We need the front left post of a benchtop cabinet's frame. The chamber door hangs on it. It stands on a base ring of 22 x 22 mm tube and ends 458 mm higher. Heights are from its foot, depths from its front face.

- Rails: 22 mm high, they meet its inner side at heights 190 to 212 and 436 to 458. Another meets its rear at the top.
- Front panels: their flanges lie along the inner side, with 4.5 mm holes at heights 25, 165, 254 and 394, depth 11.
- Two hinge blocks: they bear on the front and outer side, at heights 208.5 and 439.5. Each has two 4.5 mm holes, at depths 6.5 and 15.5.
- Load: someone leans on the open door with 100 N, 210 mm from the hinge axis.

No nut can be held behind the screws once the frame is joined. Dry laboratory, 200 a year.

The lean on the door becomes a pair of forces at the hinge blocks, 100 x 210 / 231 = 91 N each. Both blocks sit at the height of a rail, so most of that passes straight into the frame. Even if the whole 21,000 N mm bent the post, the 600 mm³ or so left beside a pair of hinge holes would see about 35 MPa. S235 yields at 235.

So I saw the post from 22 x 22 x 2 mm tube, which matches the base ring, then drill, weld and powder coat it.

A 2 mm wall holds fewer than three turns of an M4 thread, and no nut can be held inside. All eight holes are therefore 6 mm, for blind rivet nuts. They are countersunk to 7 mm so that the heads lie flush and the hinge blocks sit flat.

A set nut bulges to 8 mm inside. At depths of 6.5 and 15.5 the hinge nuts clear the side walls by 0.5 mm and each other by 1 mm.

CAD program (FreeCAD, mm):

```python
"""Hinge post, lying along x with its middle at the origin: its foot is at x = -229 and its front face at z = -11.
FRONT (-y) is here the post's outer side, REAR (+y) its inner side."""

import FreeCAD as App
import Part
from FreeCAD import Vector

FRONT = Vector(0, -1, 0)
REAR = Vector(0, 1, 0)
SIDES = (-1, 1)


def grid(xs, ys):
    return [(x, y) for x in xs for y in ys]


RIVET_NUT_D = 6
RIVET_NUT_HEAD = 7
HEIGHT = 480
FOOT_H = 15
TUBE, TUBE_R = 22, 2
TUBE_WALL = 2
INNER_H = HEIGHT - 2 * TUBE
SILL_Z = FOOT_H + TUBE
TOP_Z = FOOT_H + HEIGHT
LOWER_H = 190
UPPER_H = INNER_H - LOWER_H - TUBE
LOWER_Z = SILL_Z + LOWER_H / 2
UPPER_Z = TOP_Z - TUBE - UPPER_H / 2
FRONT_SCREWS = (-70, 70)
HINGE_SEAT = 104.5
THRUST_T = 4
BLOCK_H = 14
BLOCK_SCREWS = (6.5, 15.5)
BLOCK_Z = HINGE_SEAT + THRUST_T + BLOCK_H / 2


def holes(shape, way, points, d, depth):
    """Holes that go in against way from the tube's face; the points are (x, z)."""
    return shape.cut([
        Part.makeCylinder(d / 2, depth, Vector(x, way.y * TUBE / 2, z), -way)
        for x, z in points
    ])


def mouths(shape, way, points, d, size):
    """Chamfers the mouths of holes."""
    return shape.cut([
        Part.makeCone(d / 2 + size, d / 2, size, Vector(x, way.y * TUBE / 2, z), -way)
        for x, z in points
    ])


def tube(length):
    """Square tube along x, centred."""
    outer = Part.makeBox(length, TUBE, TUBE, Vector(-length / 2, -TUBE / 2, -TUBE / 2))
    outer = outer.makeFillet(TUBE_R, [e for e in outer.Edges if abs(e.Length - length) < 1e-6])
    bore = TUBE - 2 * TUBE_WALL
    return outer.cut(Part.makeBox(length, bore, bore, Vector(-length / 2, -bore / 2, -bore / 2)))


def rivet_holes(shape, way, points):
    """For rivet nuts in the tube's wall that faces +y or -y; the points are (x, z)."""
    shape = holes(shape, way, points, RIVET_NUT_D, TUBE_WALL)
    return mouths(shape, way, points, RIVET_NUT_D, (RIVET_NUT_HEAD - RIVET_NUT_D) / 2)


POST_L = HEIGHT - TUBE
POST_Z = SILL_Z + POST_L / 2
POST_HOLES = [z + d - POST_Z for z in (LOWER_Z, UPPER_Z) for d in FRONT_SCREWS]
HINGE_POST_HOLES = grid([UPPER_Z + s * BLOCK_Z - POST_Z for s in SIDES], [y - TUBE / 2 for y in BLOCK_SCREWS])


def make_post():
    return rivet_holes(tube(POST_L), REAR, grid(POST_HOLES, (0,)))


post = rivet_holes(make_post(), FRONT, HINGE_POST_HOLES)

result = post
Part.show(result)
```
